In a small chiller, a cold plate stands upright between two heat sinks. It can run at 10 °C in a humid room at 30 °C, so moist air must not reach its edges. Two of this part, laid face to face, fill the space round those edges.

Datum: centre of the plate, x across, y up.

- The plate is 94 mm square with 3 mm corner radii. The sinks reach x = ±58 and y = ±60 mm, and the filling must extend that far.
- The sinks are clamped 19.6 mm apart. A soft sheet, 5.5 mm thick when free, lies against each one and shares this gap.
- Three 8.5 mm posts, already fixed to the plate, rise from its top edge at x = 0 and ±38 mm. Separate fillers close the band between them.
- Four M4 bolts cross the gap at x = ±50, y = ±22 mm.
- The part is laid on in the clamping direction, after the plate.
- 2,000 a year are needed.

The part must keep damp air off the plate's edges and take up the tolerances of a clamped stack. Closed-cell foam does both, and a steel-rule die cuts this flat outline in one stroke.

Each piece is 8 mm thick. Two of them and the two 5.5 mm sheets make 27 mm, which the sinks press to 19.6 mm. That 27% squeeze closes the joints between layers.

The opening matches the plate, leaving 11 mm of foam at the sides and 13 mm below. The top is open over 84.5 mm, exactly across the outsides of the posts, because a closed band would run into them as the part is laid on.

At the bolts, the opening widens into notches 7 mm high. Round holes would leave at most 1 mm of foam between bolt and plate, too thin to cut or handle. The notches leave 6 mm outside each bolt and 1.5 mm free above and below it.

The model, in OpenSCAD:

```openscad
// Foam jacket.

$fn = 96;

SINK_L = 116;
SINK_H = 120;
PLATE = 94;
PLATE_R = 3;
COLUMN = 25;
ROW = 22;
PORT_X = 38;
RISER_D = 8.5;
JACKET_T = 8;

module rounded_square(size, r) {
    offset(r = r)
        square(size - 2 * r, center = true);
}

linear_extrude(height = JACKET_T)
    difference() {
        square([SINK_L, SINK_H], center = true);
        rounded_square(PLATE, PLATE_R);
        translate([0, SINK_H / 2])
            square([2 * PORT_X + RISER_D, SINK_H], center = true);
        for (y = [-ROW, ROW])
            translate([0, y])
                square([4 * COLUMN + 4, 7], center = true);
    }
```
